This is one of the two slanting legs of a lower front wishbone on a 1.2 t shuttle.

- Datum: x runs outward from the inner pivot's axis, y along that axis from the wishbone's middle.
- Inner end: welded to a 30 mm square eye, 33.3 mm long in y, centred at x 0, y 180.
- Outer end: a similar eye centred at x 262, y 35.
- A cross tie, centred at x 182, is welded between the two legs and carries the damper.
- Worst bump, for each leg: 4.6 kN up and 2.7 kN outward at the outer eye, and 6 kN down at the tie.
- It hangs in road spray.
- 400 a year; the same piece should fit left and right.

The leg runs from one eye's face to the other, 145 mm across and 232 mm out, so it lies at 32° and is 274 mm long. Both ends are mitred by that angle. The cuts are parallel, so turning the piece over makes the opposite hand.

The worst bending is at the tie. There, 4.6 kN acts on about 94 mm of leg, giving 0.43 kN m. With the outward pull, a 25 x 25 x 3 mm S355 tube sees about 260 MPa; with a 2 mm wall it would be about 350, too near yield.

A mitred 25 mm tube spreads to 29.5 mm on the eye, which leaves room for a weld on the 33.3 mm face. A 30 mm tube would overhang it.

A 5 mm hole through the middle vents the tube during welding. The leg is sawn, drilled in a jig and powder coated after welding. Powder hardly reaches the inside, and the hole stays open to road spray at top and bottom, so with the coating alone the tube would rust from within. So once the coated wishbone has cooled, cavity wax is sprayed in through the hole toward both ends, with a 4 mm lance, and the lower mouth is wiped clear as a drain.

The part in build123d (millimetres):

```python
"""Lower leg. It lies along x about its own middle, not in the wishbone's x and y; the mitres slant in the xy plane and the hole runs along z."""

import math
from math import atan, atan2, cos, degrees, radians, sin, tan
from build123d import *

WHEELBASE = 2560
TYRE_R = 269
CABIN_Y = 1375                       # the benches face each other about this line
SIDES = (1, -1)                      # left, right
MUDGUARDS = ((446, 720, 355, 8, 104), (556, 700, 305, 110, 95))       # front, rear: from x, to x, radius, sweep forward and back
MUDGUARD_T = 3
MUDGUARD_SCREWS = (570, 603)
LINER_STAYS, LINER_STAY_SCREWS = ((94,), (-104, 60)), (580, 650)      # degrees back from a liner's crown; x of the screws there
ARCH_X = 612
ARCH_Z = 830
TUMBLEHOME = 6
ARCH_TUBE = (30, 60, 3.5)            # steel tube inside each arch
LEG_FOOT_T, LEG_SEAT_T, LEG_BOLT_X = 12, 30, 15      # tapped plate on each end, the block that it stands on, their screws
DECK_SCREWS = (-300, -100, 100, 300)
BULKHEAD_SCREWS = (285, 345)
MOUNT_RUBBER = 3
WING_PLATE_X = 734
STEP_BAR = (30, 10)
RAIL_X = 200
RAIL_TOP = 230
RAIL_FRONT = -365
RAIL_REAR = 2420
TUBE = 40                                          # square tube of cross members, posts and beams
CROSS_YS, CROSS_HALF = (880, 1210, 1540, 1870), 665
FLOOR_ENDS = (790, 2010)
FLOOR_SCREW_XS = (-570, -300, 300, 570)
BEAM_Z, REAR_BEAM_Y = 650, 2580                    # top beams: dampers, decks and arches hang on them
TOWER_Y = 180                                      # front posts, before and behind the axle
TAIL_RAIL_Z, TAIL_RAIL_END = 470, 2897
ARCH_PLATE_T = 8
RIVET_NUTS = {6: (9, 5, 13), 8: (11, 6, 16)}       # thread: hole, where the thread begins, length
CRUSH_TUBE = (18, 3.5)                             # welded in where a bolt passes through a tube
NOSE_TRAY_SCREW_X = 160
TAIL_TRAY_SCREW_YS, EARTH_Y = (2405, 2540, 2620, 2845), 2878
SHELF_BAR_YS = (-200, 312)
SHELF_SCREW_YS = (64, 296)
KINGPIN_X, KINGPIN_LEAN, CASTER = 545, 8, 4
BOSS_D = 46
BUSH_FLANGE = 3
BAR, EYE_L, EYE_PLAY = 30, 33.3, 0.35              # square bar of uprights and eyes
PIVOT_BUSH_D = 22
UPRIGHT_PIVOTS = (-92, 120)
INNER_PIVOT_X, LEG = 258, 25
DAMPER_FOOT_X = 440
RACK_FOOT_X = 130
ARM_X = 450
ARM_PIVOT_Y = 1930
ARM_EYE, ARM_BUSH_D = 50, 36
BENCH_GAP = 515                                    # from the cabin's middle
SEAT_Z = 533
SEAT_TUBE = 25
SEAT_FOOT_T = 8
SEAT_BEAM_YS, SEAT_HALF, SEAT_BOLT_Y = (35, 387), 462, 68
BELT_TUBE = (60, TUBE, 5)                          # rear beam, its legs and the backrest posts hold two people of 100 kg at 10 g
ANCHOR_T = 12
BACK_LEAN, BACK_START = 16, 128                    # the backrest begins so far up its posts
BACK_SCREWS, BACK_POST_L = (80, 320), BACK_START + 380
BELT_XS, BUCKLE_XS = (-55, 55), (-405, 405)
BATTERY = (264, 183, 250)
BATTERY_PLAY = 6
HANGING = (Align.CENTER, Align.CENTER, Align.MAX)
X, Y, Z = Vector(1, 0, 0), Vector(0, 1, 0), Vector(0, 0, 1)


def at(origin, z=Z, x=None):
    """A place: its origin, and where the piece's z and x point."""
    z = Vector(z).normalized()
    x = Vector(x) if x is not None else (Y if abs(z.X) > 0.9 else X)
    return Plane(Vector(origin), x_dir=x - z * x.dot(z), z_dir=z).location


def axis_of(place, local=Z):
    return (place * Pos(local)).position - place.position


MUDGUARD_Z = BEAM_Z - TUBE / 2 - MOUNT_RUBBER      # it hangs under the top beam on rubber washers


def liner_place(index, angle=0, x=0):
    """On the outside of a liner, so many degrees back from its crown, with z outward."""
    radius = MUDGUARDS[index][2] + MUDGUARD_T
    centre = (x, (0, REAR_BEAM_Y)[index] + (math.copysign(TUBE / 2, angle) if angle else 0), MUDGUARD_Z - radius)
    return Pos(centre) * Rot(-angle, 0, 0) * Pos(0, 0, radius)


KNUCKLE = Pos(KINGPIN_X, 0, TYRE_R) * Rot(-CASTER, 0, 0)           # x along the stub axle
UPRIGHT_LEAN = atan(tan(radians(KINGPIN_LEAN)) / cos(radians(CASTER)))
UPRIGHT_UP = Vector(-sin(UPRIGHT_LEAN), 0, cos(UPRIGHT_LEAN))
UPRIGHT_MID = KNUCKLE.position - Y.cross(UPRIGHT_UP) * (BOSS_D + BAR) / 2
LOWER_PIVOT, UPPER_PIVOT = (UPRIGHT_MID + UPRIGHT_UP * up for up in UPRIGHT_PIVOTS)
OUTER_EYE_Y = BAR / 2 + BUSH_FLANGE + EYE_PLAY + EYE_L / 2
BATTERY_TIE = (16, 10)
BATTERY_STAY = (25, 10)
BATTERY_PITCH = BATTERY[0] + BATTERY_PLAY + BATTERY_TIE[0]


def leg_angle(pivot):
    return degrees(atan2(TOWER_Y - OUTER_EYE_Y, pivot.X - INNER_PIVOT_X - BAR))


def tie_length(pivot, x):
    """Between the legs of a wishbone."""
    angle = radians(leg_angle(pivot))
    return 2 * (TOWER_Y - (x - INNER_PIVOT_X - BAR / 2) * tan(angle) - LEG / 2 / cos(angle))


UPPER_TIE_X = 454
BEAM_HALF = ARCH_X + (ARCH_Z - BEAM_Z) * tan(radians(TUMBLEHOME)) - ARCH_PLATE_T / cos(radians(TUMBLEHOME))
NUT_HOLE = RIVET_NUTS[6][0]
RAIL_MID, TAIL_RAIL_MID = (RAIL_FRONT + RAIL_REAR) / 2, (RAIL_REAR - TUBE + 3 + TAIL_RAIL_END) / 2
SQUARE, HEAVY_SQUARE, SMALL_SQUARE = (TUBE, TUBE, 2), (TUBE, TUBE, 3), (LEG, LEG, 3)
SHELF_BAR_MID, RAIL_SIDE = sum(SHELF_BAR_YS) / 2, RAIL_X + TUBE / 2
OUTRIGGERS = {"Bulkhead outrigger": (RAIL_SIDE, 365, BULKHEAD_SCREWS), "Liner bar": (560, WING_PLATE_X, LINER_STAY_SCREWS), "Tail stay": (RAIL_SIDE, 665, LINER_STAY_SCREWS)}      # from x, to x, screws
WING_STAYS = {"Front wing stay": (CROSS_YS[0] - TUBE / 2, liner_place(0, LINER_STAYS[0][0]) * Pos(0, 0, LEG)),      # from y, to the back of a liner bar
              "Rear wing stay": (CROSS_YS[-1] + TUBE / 2, liner_place(1, LINER_STAYS[1][0]) * Pos(0, 0, LEG))}


def wing_stay(name):
    start, bar = WING_STAYS[name]
    slope = axis_of(bar).Z / abs(axis_of(bar).Y)
    return SMALL_SQUARE, abs(bar.position.Y - start) + (RAIL_TOP + LEG / 2 - bar.position.Z) * slope, (0, degrees(atan(slope))), [(0, -Y, 5, "wall")]


SAWN = {    # section, length, mitres, holes
    "Main rail": ((TUBE, 80, 4), RAIL_REAR - RAIL_FRONT, (0, 0), [(CABIN_Y + way * (BENCH_GAP + SEAT_BOLT_Y) - RAIL_MID, Z, RIVET_NUTS[8][0], "wall") for way in SIDES]),
    "Cross member": (HEAVY_SQUARE, 2 * CROSS_HALF, (0, 0), [(x, Z, NUT_HOLE, "wall") for x in FLOOR_SCREW_XS]),
    "Sill rail": ((60, 30, 2), CROSS_YS[-1] - CROSS_YS[0] + 140, (0, 0), []),
    "Step bar": ((*STEP_BAR, 0), CROSS_YS[-1] - CROSS_YS[0] + 140, (0, 0), []),
    "Floor edge bar": (SMALL_SQUARE, CROSS_YS[1] - CROSS_YS[0] - TUBE, (0, 0), [(0, -Z, 5, "wall")]),
    "Front floor bracket": (SMALL_SQUARE, CROSS_YS[0] - TUBE / 2 - FLOOR_ENDS[0] - 5, (0, 0), []),
    "Rear floor bracket": (SMALL_SQUARE, FLOOR_ENDS[1] - CROSS_YS[-1] - TUBE / 2 - 5, (0, 0), []),
    **{name: wing_stay(name) for name in WING_STAYS},
    **{name: (SMALL_SQUARE, x1 - x0, (0, 0), [(x - (x0 + x1) / 2, Z, NUT_HOLE, "wall") for x in screws]) for name, (x0, x1, screws) in OUTRIGGERS.items()},
    "Shelf bar": (SMALL_SQUARE, SHELF_BAR_YS[1] - SHELF_BAR_YS[0], (0, 0), [(y - SHELF_BAR_MID, Z, NUT_HOLE, "wall") for y in SHELF_SCREW_YS]),
    "Bumper beam": (SQUARE, 560, (0, 0), []),
    "Rack member": (HEAVY_SQUARE, 2 * RAIL_X + 20, (0, 0), [(side * RACK_FOOT_X, Z, CRUSH_TUBE[0], "clear") for side in SIDES]),
    "Tray bearer": (SMALL_SQUARE, 2 * RAIL_X - TUBE, (0, 0), [(side * NOSE_TRAY_SCREW_X, Z, NUT_HOLE, "wall") for side in SIDES]),
    "Front post": (HEAVY_SQUARE, BEAM_Z - 1.5 * TUBE - RAIL_TOP, (0, 0), [(120, Y, 5, "wall")]),
    "Tower cap": (HEAVY_SQUARE, 2 * TOWER_Y + TUBE + 20, (0, 0), []),
    "Top beam": (HEAVY_SQUARE, 2 * BEAM_HALF, (TUMBLEHOME, -TUMBLEHOME), [*((x, Y, NUT_HOLE, "wall") for x in DECK_SCREWS), *((side * x, -Y, NUT_HOLE, "wall") for side in SIDES for x in MUDGUARD_SCREWS)]),
    "Riser": ((TUBE, TUBE, 4), TAIL_RAIL_Z - 30 - RAIL_TOP, (0, 0), [(0, Y, 5, "wall")]),
    "Tail rail": ((TUBE, 60, 3), 2 * (TAIL_RAIL_END - TAIL_RAIL_MID), (0, 0), [(y - TAIL_RAIL_MID, Z, NUT_HOLE, "wall") for y in (*TAIL_TRAY_SCREW_YS, EARTH_Y)]),
    "Rear post": (HEAVY_SQUARE, BEAM_Z - 1.5 * TUBE - TAIL_RAIL_Z - 30, (0, 0), [(0, Y, 5, "wall")]),
    "Beam doubler": (HEAVY_SQUARE, 2 * (ARM_X - 85), (0, 0), []),
    "Leg foot": ((ARCH_TUBE[0], LEG_FOOT_T, 0), ARCH_TUBE[1], (0, 0), [(side * LEG_BOLT_X, Z, 10, "tap") for side in SIDES]),
    "Leg seat": ((TUBE, LEG_SEAT_T, 0), ARCH_TUBE[1], (0, 0), [(side * LEG_BOLT_X, Z, 11, "clear") for side in SIDES]),
    "Battery tie": ((*BATTERY_TIE, 0), BATTERY[1] + BATTERY_PLAY, (0, 0), [(0, Z, 8, "tap")]),
    "Battery clamp": ((*BATTERY_STAY, 0), 2 * BATTERY_PITCH + 120, (0, 0), [(side * BATTERY_PITCH / 2, Z, 9, "clear") for side in SIDES]),
    "Inner eye": ((BAR, BAR, 0), EYE_L, (0, 0), [(EYE_L / 2, X, PIVOT_BUSH_D, "ream"), (0, Z, 6, "nipple")]),
    "Outer eye": ((BAR, BAR, 0), EYE_L, (0, 0), [(EYE_L / 2, X, 12.3, "clear")]),
    "Lower leg": (SMALL_SQUARE, (TOWER_Y - OUTER_EYE_Y) / sin(radians(leg_angle(LOWER_PIVOT))), (leg_angle(LOWER_PIVOT),) * 2, [(0, Z, 5, "clear")]),
    "Upper leg": (SMALL_SQUARE, (TOWER_Y - OUTER_EYE_Y) / sin(radians(leg_angle(UPPER_PIVOT))), (leg_angle(UPPER_PIVOT),) * 2, [(0, Z, 5, "clear")]),
    "Lower tie": (SMALL_SQUARE, tie_length(LOWER_PIVOT, DAMPER_FOOT_X), (leg_angle(LOWER_PIVOT), -leg_angle(LOWER_PIVOT)), [(0, Z, 5, "clear")]),
    "Upper tie": (SMALL_SQUARE, tie_length(UPPER_PIVOT, UPPER_TIE_X), (leg_angle(UPPER_PIVOT), -leg_angle(UPPER_PIVOT)), [(0, Z, 5, "clear")]),
    "Upright": ((BAR, BAR, 0), UPRIGHT_PIVOTS[1] - UPRIGHT_PIVOTS[0] + 40, (0, 0),
                [(up - sum(UPRIGHT_PIVOTS) / 2, *hole) for hole in ((Z, PIVOT_BUSH_D, "ream"), (Y, 6, "nipple")) for up in UPRIGHT_PIVOTS]),
    "Trailing arm": ((BAR, TUBE, 3), WHEELBASE - ARM_PIVOT_Y - ARM_EYE, (0, 0), [(0, -Z, 5, "wall")]),
    "Arm eye": ((ARM_EYE, ARM_EYE, 0), BAR, (0, 0), [(BAR / 2, X, ARM_BUSH_D, "ream")]),
    "Seat foot": ((TUBE, SEAT_FOOT_T, 0), 70, (0, 0), [(18, Z, 9, "clear")]),
    "Seat leg": (SMALL_SQUARE, SEAT_Z - SEAT_TUBE - RAIL_TOP - SEAT_FOOT_T, (0, 0), [(0, Y, 5, "wall")]),
    "Seat front beam": (SMALL_SQUARE, 2 * SEAT_HALF, (0, 0), []),
    "Seat rear leg": (BELT_TUBE, SEAT_Z - TUBE - RAIL_TOP - 2 * ANCHOR_T, (0, 0), [(0, Y, 5, "wall")]),
    "Seat rear beam": (BELT_TUBE, 2 * SEAT_HALF, (0, 0), [(x, Z, CRUSH_TUBE[0], "clear") for x in BELT_XS + BUCKLE_XS]),
    "Seat side bar": (SMALL_SQUARE, SEAT_BEAM_YS[1] - SEAT_BEAM_YS[0] - (SEAT_TUBE + BELT_TUBE[0]) / 2, (0, 0), [(x, Z, NUT_HOLE, "wall") for x in (-120, 120)]),
    "Backrest post": (BELT_TUBE, BACK_POST_L, (BACK_LEAN, 0), [(BACK_START + up - BACK_POST_L / 2, -Y, NUT_HOLE, "wall") for up in BACK_SCREWS])}


def sawn_holes(name):
    """(mouth, direction out of the piece, diameter, depth, kind) of each hole."""
    (width, height, wall), length, _, holes = SAWN[name]
    for x, face, d, kind in holes:
        through = abs(face.dot(Vector(length, width, height)))
        yield Vector(x, face.Y * width / 2, face.Z * height / 2), face, d, {"wall": wall + 1, "nipple": through / 3}.get(kind, through + 1), kind


name = "Lower leg"                   # after powder coating, cavity wax goes in through its hole, whose lower mouth stays clear as a drain

(width, height, wall), length, mitres, _ = SAWN[name]
with BuildPart() as part:
    with BuildSketch(Plane.YZ):
        if wall:
            RectangleRounded(width, height, wall)
            Rectangle(width - 2 * wall, height - 2 * wall, mode=Mode.SUBTRACT)
        else:
            Rectangle(width, height)
    extrude(amount=length / 2 + width, both=True)
    for end, mitre in zip((-1, 1), mitres):
        split(bisect_by=Plane((end * length / 2, 0, 0), z_dir=Vector(1, -tan(radians(mitre)), 0) * -end))
    for mouth, face, d, depth, _ in sawn_holes(name):
        with Locations(at(mouth, face)):
            Cylinder(d / 2, depth, align=HANGING, mode=Mode.SUBTRACT)

result = part.part
```
